- Function: links the front of an eyeglasses frame to the left temple, holds half of the hinge and stops the temple when open.
- Datum: the hinge axis, at mid-height. Distances run outboard and forward from it.
- Front, of acetate: a flat seat 9.3 mm forward, 11 mm high, from 0.4 to 6 mm outboard, with a 1 mm shoulder at its inner edge.
- Temple: its end, 11 mm high and from 2.5 to 6 mm outboard, butts here in the plane of the axis. Outer faces are flush.
- Hinge half, metal: a leaf 5 mm high and 6.5 mm long lies on the inner face, 2.5 mm from the axis. Its square foot is centred 3.7 mm forward, with a neck 3 mm wide and 1.3 mm deep and a head 4.4 mm wide and 0.7 mm deep. Nothing may show outside.
- Load: 1.1 N outward on the temple, 130 mm behind the axis. This pulls the hinge back with 34 N.
- Polished tortoiseshell, worn near skin.
- Quantity: 2,000 a year.

Acetate matches the front, fuses to it with cement, and softens enough for the hinge foot to be sunk in hot. The block is milled from a 6 mm offcut. Its joint face is left long and mitred after the hinge is in, so the stop is true to the axis.

The wall is 3.5 mm thick at the joint. The inner face slants by 5°, so it thickens toward the front as the bending moment grows. At the root it spreads through a 1.5 mm radius to the full 5.6 mm of the seat. There 1.1 N at 139 mm gives 2.8 MPa; a root of 4.3 mm, without the spread, would see about 4.5.

The foot goes 2 mm deep and leaves at least 1.6 mm of acetate outside it. Its side bears on 7 mm², so 34 N presses with 4.9 MPa. The outer edges are rounded by 1.5 mm.

CAD program (CadQuery, mm):

```python
"""End piece left."""

from math import radians, sqrt, tan
import cadquery as cq

HALF = 145 / 2
BOW_R, RIM_T = 320, 5
JOINT = 20.5  # the end pieces meet the temples here, and stop them
END_T, END_SLANT, END_BLEND = 3.5, 5, 1.5  # end piece: thickness at the joint, angle of its inner face, radius at its root
OUTER_R = 1.5
EDGE_R = 0.8
END_H = 11
SEAT = 1
END_ROOT = 5.6  # width of the face by which an end piece is cemented
PIVOT_OFF, SETBACK = 2.5, 0.2  # SETBACK keeps each leaf clear of the joint
FRONT_LEAF = (6.5, 0.8)  # length, thickness
LEAF_END_R = 1.5
HINGE_H = 5
FOOT_Y, FOOT_NECK, FOOT_HEAD = 3.7, (3, 1.3), (4.4, 0.7)  # square mushroom foot of the front half, as (width, depth)
FOOT_R = 1  # its corners
PIVOT = cq.Vector(HALF - END_T - PIVOT_OFF, JOINT, 0)


def bow_y(x, depth=0):
    return BOW_R - sqrt((BOW_R - depth) ** 2 - x * x)


def end_seat():
    return (
        cq.Workplane("XY")
        .box(END_H, JOINT, 2 * END_H, centered=(False, False, True))
        .translate((HALF - END_ROOT, bow_y(HALF - END_ROOT, RIM_T) - SEAT, 0))
    )


def end_block():
    """An end piece before its hinge is sunk, with its origin on the pivot."""
    inner, slant = HALF - END_T, JOINT * tan(radians(END_SLANT))
    base = cq.Workplane("XY", origin=(0, 0, -END_H / 2))
    wedge = (
        base.polyline([(0, 0), (inner - slant, 0), (inner + slant, 2 * JOINT), (0, 2 * JOINT)])
        .close()
        .extrude(END_H)
    )
    hollow = (
        base.center(0, BOW_R)
        .circle(BOW_R - RIM_T)
        .extrude(END_H)
        .intersect(wedge)
        .edges(cq.selectors.NearestToPointSelector((inner, bow_y(inner, RIM_T), 0)))
        .fillet(END_BLEND)
    )
    block = (
        cq.Workplane("XY")
        .box(END_H, JOINT, END_H, centered=(False, False, True))
        .translate((HALF - END_H, 0, 0))
        .cut(hollow)
    )
    block = block.edges("|Y and >X").fillet(OUTER_R)
    # both rims of the inner face, from the bow round the root to the joint
    rims = cq.selectors.BoxSelector((HALF - END_H + 1, RIM_T, -END_H), (inner, JOINT, END_H))
    block = block.faces("|Z").edges(rims).fillet(EDGE_R)
    return block.intersect(end_seat()).translate(-PIVOT)


def make_front_hinge():
    """Leaf and foot of the front half: the leaf lies on the end piece, the foot is sunk in it."""
    length, thickness = FRONT_LEAF
    leaf = (
        cq.Workplane("XY")
        .box(thickness, length - SETBACK, HINGE_H, centered=(False, False, True))
        .edges("|X and <Y")
        .fillet(LEAF_END_R)
        .translate((PIVOT_OFF - thickness, -length, 0))
    )
    neck = (
        cq.Workplane("YZ", origin=(PIVOT_OFF, -FOOT_Y, 0))
        .rect(FOOT_NECK[0], FOOT_NECK[0])
        .extrude(FOOT_NECK[1])
        .edges("|X")
        .fillet(FOOT_R)
    )
    head = (
        cq.Workplane("YZ", origin=(PIVOT_OFF + FOOT_NECK[1], -FOOT_Y, 0))
        .rect(FOOT_HEAD[0], FOOT_HEAD[0])
        .extrude(FOOT_HEAD[1])
        .edges("|X")
        .fillet(FOOT_R)
    )
    return leaf.union(neck).union(head)


result = end_block().cut(make_front_hinge().rotate((0, 0, 0), (0, 0, 1), -END_SLANT))
```
